Positions are radius and angle from the camera's yaw axis.
- Floats on rubber dampers and carries a camera gimbal of about 0.6 kg below and its controller above.
- Four dampers at 35 mm, at 0°, 90°, 180° and 270°. Each snaps into a 6 mm hole and has a groove 1.9 mm wide.
- Yaw motor below: 40 mm across, three M2.5 screws at 10 mm, at 0°, 120° and 240°. Leads with their plugs go down its hollow shaft through an 8 mm bush.
- Controller above: two M3 screws at 25 mm, at 45° and 225°.
- An M3 screw at 23.5 mm, 135°, is the yaw end stop and takes about 9 N.
- Fixed posts pass at 36 mm, at 45°, 135°, 225° and 315°, about 5.5 mm thick. The plate must not touch them as it sways.
- Needed: 150 a year.

All the interfaces lie in one plane and the loads are a few newtons, so a flat sheet does the job. The dampers' grooves fix its thickness at 1.9 mm. I use 5052, laser-cut with every hole in the same pass, then tumbled and anodised.

The outline follows from the dampers and the posts. A disc of 30 mm radius holds the motor, controller and stop screws and stays about 3 mm clear of the posts, which gives the rubber room to work. Four ears, 13 mm wide, reach out between the posts to the dampers and leave 3.5 mm of metal round each hole. Their roots are rounded to 3 mm.

The middle hole is 8 mm for the cable bush. The motor screws have 2.9 mm holes. The controller and stop screws have 3.2 mm holes and take nuts underneath, since 1.9 mm of sheet is too thin for a sound M3 thread.

The part in CadQuery (millimetres):

```python
"""Damper plate."""

import math
import cadquery as cq

TRAY_T = 1.9
DAMPER_R = 35
DAMPER_HOLE = 6
CONTROLLER_PITCH = 50
MOTOR_SCREW_R = 10
MOTOR_WAY = 8
YAW_STOP_R = 23.5
YAW_STOP_TURN = 135
CLEAR = {2.5: 2.9, 3: 3.4, 4: 4.5, 5: 5.5}


def polar(r, turn):
    return r * math.cos(math.radians(turn)), r * math.sin(math.radians(turn))


def ring_of(r, turns):
    """Places on a circle."""
    return [polar(r, turn) for turn in turns]


def every(count, first=0):
    return [first + k * 360 / count for k in range(count)]


DAMPERS = ring_of(DAMPER_R, every(4))
MOTOR_SCREWS = ring_of(MOTOR_SCREW_R, every(3))
CONTROLLER_SCREWS = ring_of(CONTROLLER_PITCH / 2, (45, 225))
YAW_STOP = ring_of(YAW_STOP_R, [YAW_STOP_TURN])

plate = cq.Workplane("XY").circle(30).extrude(TRAY_T)
for turn in (0, 90):
    plate = plate.union(
        cq.Workplane("XY").slot2D(2 * DAMPER_R + 13, 13, turn).extrude(TRAY_T)
    )

# the corners where the arms leave the disc
plate = (
    plate.edges("|Z")
    .filter(lambda e: abs(math.hypot(e.Center().x, e.Center().y) - 30) < 0.01)
    .fillet(3)
)

plate = (
    plate.faces(">Z")
    .workplane(origin=(0, 0, TRAY_T))
    .pushPoints([(0, 0)])
    .hole(MOTOR_WAY)
    .pushPoints(DAMPERS)
    .hole(DAMPER_HOLE)
    .pushPoints(MOTOR_SCREWS)
    .hole(CLEAR[2.5])
    .pushPoints(CONTROLLER_SCREWS + YAW_STOP)
    .hole(3.2)
)

result = plate
```
